- Front of a servo drive, 248 high and 77 wide, enclosing 540 V parts. The drive hangs in a shut cabinet. Positions: left of the right edge / up / back from the front.
- Heat sink: inner face at 77 left, from 20 back; M3 threads at 27 back, 8 and 240 up.
- Side cover: starts 5 back, right wall 3, top and bottom walls 2.4 at the heat sink and 3.1 at the right. Its inward pegs, 1.8 x 6 and 4 long, sit 13.5 back at 16, 88, 160 and 232 up. M3 screws enter from above and below at 38.5 left, 13.5 back.
- Terminal strip: 41 to 60 left, 124.6 long, centred 99 up; wires come from the left.
- Plug sockets 12.5 wide, 53 and 39.2 long, at 17.15 left, 124.5 and 71.5 up.
- Display board: face 9.5 back, M3 screws at 11 and 69 left, 176.5 and 235.5 up. Digits at 224 up, four switches at 211 up, 11.3 apart, round 38.5 left.
- A 67 x 33 key film covers the switches and frames a window over the digits.
- 10,000 yearly.

So many neighbours meet here that moulding is the sensible way: one shot forms every seat. Flame-retardant PC-ABS suits the 540 V behind it, with walls of 2.4.

The terminal bay is 125.5 high, 8.5 deep and open to the left, so wires lie on a ledge beside the strip. With no lid, a finger could reach screws at up to 540 V: only the shut cabinet would guard them, yet the keys and digits are used with the cabinet open and the supply on. So the bay takes a plastic lid, lying on the front and screwed to it above and below the bay, that reaches to the left edge and leaves only the 8.5 slot beneath for the wires, too narrow for the 12 mm test finger. Its two M3x6 screws sit at 60 left, 31.25 and 166.75 up, in posts closed at the back, so that too long a screw can't reach the live parts. The lid is a piece of its own, and its designer is asked for this: flame-retardant PC-ABS 2 thick, from 37.5 to 77 left and 27 to 171 up, with a rib 6 high on its front along the left edge. Without the rib, a pull of 10 N would bow the lid out by some 8 mm and let a finger in; with it, by about 2. Without that lid the cabinet may be opened only with the supply off and the capacitors discharged, and the keys can't be used. The display panel is sunk 1 mm to protect the film's edge. Behind the keys a further 0.5 mm relief lets the film sink under a finger.

The left wall ends in two lugs that screw to the heat sink from inside, hidden once the side cover is on. Four loops take the side cover's pegs, with windows of 2.1 x 6.9 for 1.8 x 6 pegs, so the long edge can't gape. A rim behind the joint backs the side cover's edge.

Two ears and six round posts hold threaded inserts, since M3 screws that are undone for service would wear out plastic threads.

CAD program (build123d, mm):

```python
"""Front cover."""

from math import radians, sin, tan
from build123d import *

DRIVE_H = 248
CASE_W = 77
WALL, SEAM, CASE_CORNER, FRONT_EDGE = 2.4, 5, 2.5, 2
CASE_DRAFT, SIDE_WALL, SKIRT = 0.5, 3, 1.2
CASE_RIB = 1.8
BACKING_Y, BACKING_GAP, BACKING_INSET = 8, 0.1, 3.2  # the front cover's rim behind the side cover's edge
HOOK_ZS = [DRIVE_H / 2 + 72 * (k - 1.5) for k in range(4)]  # the side cover's pegs pass through loops on the front cover
HOOK_Y, HOOK_PEG, HOOK_PLAY, LOOP_W, LOOP_END = 13.5, (1.8, 6, 4), 0.3, 14, 18.5
EAR_AT, EAR_W, EAR_END, EAR_INSET, EAR_T = (-CASE_W / 2, 13.5), 9, 18, 2.8, 4.2  # a screw from above and one from below lock the covers
SINK_FRONT = 20
PANEL_X, PANEL_W, PANEL_Z, PANEL_DEPTH = -38.5, 68, (204.5, 241.5), 1
WINDOW, WINDOW_Z, WINDOW_LAP = (43, 15, 1), 224, 1.5
KEY_W, KEY_H, KEY_Z, KEY_PITCH = 9.8, 6.4, 211, 11.3
KEY_XS = [PANEL_X + (k - 1.5) * KEY_PITCH for k in range(4)]
KEY_RELIEF = (46, 8.6, 0.5)  # behind the row of keys the film is unglued and free to sink
STRIP_Z = 99
STRIP_X = -52
STRIP_LEFT = 8
BAY_H, BAY_RIGHT, LEDGE_Y = 125.5, -40.5, 8.5
LID_X, LID_GAP, LID_POST_END, LID_POST_FLOOR = -60, 5, 8, 1.5  # the bay lid's two screws, one above and one below the bay
SUB_RISE = 6.25
SUBS = {25: (124.5, 47.04, 53), 15: (71.5, 33.32, 39.2)}  # IEC 60807-3 D-sub: centre z, jack screws, flange
LUG_Y = 27
LUG_ZS = (8, DRIVE_H - 8)
BOARD_T, POWER_T, LOW_SPACER, HIGH_SPACER = 1.6, 2, 12, 38
POWER_X = -CASE_W + LOW_SPACER
CONTROL_X = POWER_X + POWER_T + HIGH_SPACER
SUB_X = CONTROL_X + BOARD_T + SUB_RISE
DISPLAY_Y = 9.5
DISPLAY_POSTS = [(x, z) for x in (-69, -11) for z in (176.5, 235.5)]
CLEAR = {3: 3.4, 4: 4.5, 5: 5.5}
UP = (Align.CENTER, Align.CENTER, Align.MIN)
DOWN = (Align.CENTER, Align.CENTER, Align.MAX)
CUT = Mode.SUBTRACT


def outline(corners, plane=Plane.XY):
    """A closed sketch through corners (u, v) or (u, v, fillet radius)."""
    if sum(a[0] * b[1] - a[1] * b[0] for a, b in zip(corners, corners[1:] + corners[:1])) < 0:
        corners = corners[::-1]
    points, turns, edges = [Vector(*c[:2]) for c in corners], [], []
    for k, (point, corner) in enumerate(zip(points, corners)):
        if len(corner) == 2:
            turns.append([point])
            continue
        back, on = ((p - point).normalized() for p in (points[k - 1], points[(k + 1) % len(points)]))
        half = radians(back.get_angle(on)) / 2
        leg, rise = corner[2] / tan(half), corner[2] / sin(half) - corner[2]
        turns.append([point + back * leg, point + (back + on).normalized() * rise, point + on * leg])
    for turn, following in zip(turns, turns[1:] + turns[:1]):
        if len(turn) == 3:
            edges.append(Edge.make_three_point_arc(*turn))
        edges.append(Edge.make_line(turn[-1], following[0]))
    return plane * Face(Wire(edges))


def window(u0, u1, v0, v1, radius=None):
    return [(u, v, radius) if radius else (u, v) for u, v in ((u0, v0), (u1, v0), (u1, v1), (u0, v1))]


def level(z):
    return Plane.XY.offset(z)


def facing_front(y):
    """Sketch plane in x and z whose normal is -y."""
    return Plane.XZ.offset(-y)


def case_outline(inset=0.0, lean=0.0, left=-CASE_W):
    """The covers' outline in x and z, open toward the heat sink; lean is the draft of top and bottom."""
    radius = max(CASE_CORNER - inset, 1)
    return [(left, inset), (-inset, inset + lean, radius), (-inset, DRIVE_H - inset - lean, radius), (left, DRIVE_H - inset)]


INSERT = (4, 6)  # outside diameter of the M3 inserts, and the length of the side cover's; here they are 4 long in the ears and the lid's posts, and 5 in the display's posts
EAR_PLACES = [Location((*EAR_AT, 0), (180, 0, 0)), Location((*EAR_AT, DRIVE_H))]  # z points out of the case

low, high, inner = STRIP_Z - BAY_H / 2, STRIP_Z + BAY_H / 2, WALL - CASE_W
panel = (PANEL_X - PANEL_W / 2, PANEL_X + PANEL_W / 2, *PANEL_Z)
with BuildPart() as cover:
    extrude(outline(case_outline(), facing_front(SEAM)), SEAM)
    draft(cover.faces().filter_by(lambda f: abs(f.normal_at().Y) < 0.1 and f.normal_at().X > -0.5), facing_front(SEAM), 1)
    fillet(cover.faces().sort_by(Axis.Y)[0].edges().filter_by(lambda e: e.center().X > 1 - CASE_W), FRONT_EDGE)
    extrude(outline(case_outline(SKIRT, left=inner), facing_front(SEAM)), SEAM - WALL, mode=CUT)
    # left wall, ending in two lugs on the heat sink
    extrude(outline([(-CASE_W, WALL), (inner, WALL), (inner - 0.4, LUG_Y + 5), (-CASE_W, LUG_Y + 5)], level(0.1)), DRIVE_H - 0.2)
    edge = [(0, 0), (SEAM, 0), (SEAM, 2.8), (LUG_Y + 5, 3.3, 2), (LUG_Y + 5, 12.7, 2), (SINK_FRONT, 13)]
    extrude(outline(edge + [(y, DRIVE_H - z, *r) for y, z, *r in edge[::-1]], Plane.YZ), -CASE_W, mode=Mode.INTERSECT)
    with BuildSketch(Plane.YZ.offset(-CASE_W)):
        with Locations(*[(LUG_Y, z) for z in LUG_ZS]):
            Circle(CLEAR[3] / 2)
    extrude(amount=WALL, mode=CUT)
    # rim that backs the side cover, with four loops for its pegs and an ear at top and bottom
    back, right = facing_front(WALL), -SIDE_WALL - BACKING_GAP
    extrude(outline(window(right - CASE_RIB, right, BACKING_INSET + 0.6, DRIVE_H - BACKING_INSET - 0.6), back), WALL - BACKING_Y, taper=CASE_DRAFT)
    for z in HOOK_ZS:
        extrude(outline(window(right - CASE_RIB, right, z - LOOP_W / 2, z + LOOP_W / 2), back), WALL - LOOP_END, taper=CASE_DRAFT)
    with BuildSketch(Plane.YZ):
        with Locations(*[(HOOK_Y, z) for z in HOOK_ZS]):
            Rectangle(HOOK_PEG[0] + HOOK_PLAY, HOOK_PEG[1] + 3 * HOOK_PLAY)
    extrude(amount=right - CASE_RIB, mode=CUT)
    for z, way in ((0, 1), (DRIVE_H, -1)):
        extrude(outline(window(inner - 1, right - 0.6, z + way * BACKING_INSET, z + way * (BACKING_INSET + CASE_RIB)), back),
                WALL - BACKING_Y, taper=CASE_DRAFT)
        extrude(outline(window(EAR_AT[0] - EAR_W / 2, EAR_AT[0] + EAR_W / 2, z + way * EAR_INSET, z + way * (EAR_INSET + EAR_T)), back),
                WALL - EAR_END, taper=CASE_DRAFT)
    with Locations(*EAR_PLACES):
        Cylinder(INSERT[0] / 2, EAR_INSET + EAR_T, align=DOWN, mode=CUT)
    # terminal bay with its wiring ledge
    extrude(outline(window(inner - 1, BAY_RIGHT + 2, low - 2, high + 2), facing_front(WALL)), -LEDGE_Y, taper=1)
    extrude(outline(window(-CASE_W - 1, BAY_RIGHT, low, high), facing_front(0)), -LEDGE_Y, taper=1, mode=CUT)
    extrude(outline(window(STRIP_X - STRIP_LEFT - 0.5, BAY_RIGHT - 0.2, low + 0.2, high - 0.2), facing_front(LEDGE_Y)), -WALL, mode=CUT)
    # posts for the bay lid's screws, with inserts set flush from the front
    for z in (low - LID_GAP, high + LID_GAP):
        with Locations(Location((LID_X, LID_POST_END, z), (90, 0, 0))):
            Cone(3.6, 3.75, LID_POST_END - WALL, align=UP)
        with Locations(Location((LID_X, 0, z), (90, 0, 0))):
            Cylinder(INSERT[0] / 2, LID_POST_END - LID_POST_FLOOR, align=DOWN, mode=CUT)
    # sunk panel with display window and key holes
    extrude(outline(window(panel[0] - 1, panel[1] + 1, panel[2] - 1, panel[3] + 2.5, 1), facing_front(WALL)), -PANEL_DEPTH)
    extrude(outline(window(*panel, 2), facing_front(0)), -PANEL_DEPTH, mode=CUT)
    with BuildSketch(facing_front(PANEL_DEPTH)):
        with Locations((PANEL_X, WINDOW_Z)):
            Rectangle(WINDOW[0] + 2 * WINDOW_LAP + 0.3, WINDOW[1] + 2 * WINDOW_LAP + 0.3)
    extrude(amount=-WINDOW[2], mode=CUT)
    with BuildSketch(facing_front(PANEL_DEPTH)):
        with Locations((PANEL_X, KEY_Z)):
            Rectangle(*KEY_RELIEF[:2])
    extrude(amount=-KEY_RELIEF[2], mode=CUT)
    with BuildSketch(facing_front(0)):
        with Locations((PANEL_X, WINDOW_Z)):
            Rectangle(*WINDOW[:2])
        with Locations(*[(x, KEY_Z) for x in KEY_XS]):
            SlotOverall(KEY_W, KEY_H)
        for z, _, length in SUBS.values():
            with Locations((SUB_X, z)):
                RectangleRounded(13.6, length + 0.8, 0.8)
    extrude(amount=-WALL - PANEL_DEPTH, mode=CUT)
    with Locations(*[Location((x, DISPLAY_Y, z), (90, 0, 0)) for x, z in DISPLAY_POSTS]):
        Cone(3.6, 3.75, DISPLAY_Y - WALL, align=UP)
        Cylinder(INSERT[0] / 2, DISPLAY_Y - WALL - PANEL_DEPTH, align=UP, mode=CUT)

result = cover.part
```
